- Holds a rear arm of a drone between two decks that lie 44 mm apart.
- Datum: centre of the face that the arm's flange is bolted to; x outward, z up.
- Flange: 42 wide, 44 high, with clear holes for M4 at y ±15.5, z ±16.5. Two 3 mm dowels at z ±15 locate it.
- Decks: 3 mm laminate above and below, each with two 4.5 mm holes at x = -7, y ±7.5.
- A bundle of leads with a 19 mm plug passes along the arm's axis.
- The rotor lifts with up to 90 N, 350 mm out from the face.
- Sheltered, but damp. 200 a year.

The lift turns the block with 90 N × 357 mm = 32 N m about its middle. The decks resist as a couple 44 mm apart: 730 N each, or 365 N on each M4 screw.

A solid block of 6061, 14 × 42 × 44 mm, does this without walls that could flex. It is milled from bar so that its top and bottom come out parallel and fill the gap between the decks. The 14 mm depth leaves 5 mm of metal on each side of the deck threads, which are 9 mm deep.

Those threads sit 7.5 mm off centre. There they pass beside the upper and lower dowels and stop short of the 22 mm bore for the leads. The flange's four M4 threads go right through. The dowel holes are 0.02 mm under size, so the dowels stay in the block when an arm is taken off.

The part in CadQuery (millimetres):

```python
"""Root block."""

import cadquery as cq

PITCH = {3: 0.5, 4: 0.7, 5: 0.8}
ROOT_W = 42
ROOT_H = 44
ROOT_BOLTS = (31, 33)  # across, high
ROOT_DOWEL, ROOT_DOWEL_Z = (3, 12), 15  # diameter and length; two locate the arm's flange on the block
CABLE_BORE = 22
BLOCK_T, BLOCK_BOLTS = 14, (-7.5, 7.5)
SIDES = (1, -1)


def tap(plane, places, size, depth):
    """Blind threads, drilled three pitches deeper."""
    return (
        plane.pushPoints(places)
        .circle(size / 2)
        .extrude(-depth)
        .pushPoints(places)
        .circle((size - PITCH[size]) / 2)
        .extrude(-(depth + 3 * PITCH[size]))
    )


def make_root_block():
    """Carries a rear arm between the decks."""
    block = (
        cq.Workplane("YZ")
        .rect(ROOT_W, ROOT_H)
        .circle(CABLE_BORE / 2)
        .extrude(-BLOCK_T)
        .rarray(*ROOT_BOLTS, 2, 2)
        .circle(4 / 2)
        .cutBlind(-BLOCK_T)
        .pushPoints([(0, side * ROOT_DOWEL_Z) for side in SIDES])
        .circle((ROOT_DOWEL[0] - 0.02) / 2)
        .cutBlind(-BLOCK_T)
    )
    top = cq.Workplane("XY", origin=(-BLOCK_T / 2, 0, ROOT_H / 2))
    taps = tap(top, [(0, y) for y in BLOCK_BOLTS], 4, 9)
    return block.cut(taps).cut(taps.mirror("XY"))


result = make_root_block()
```
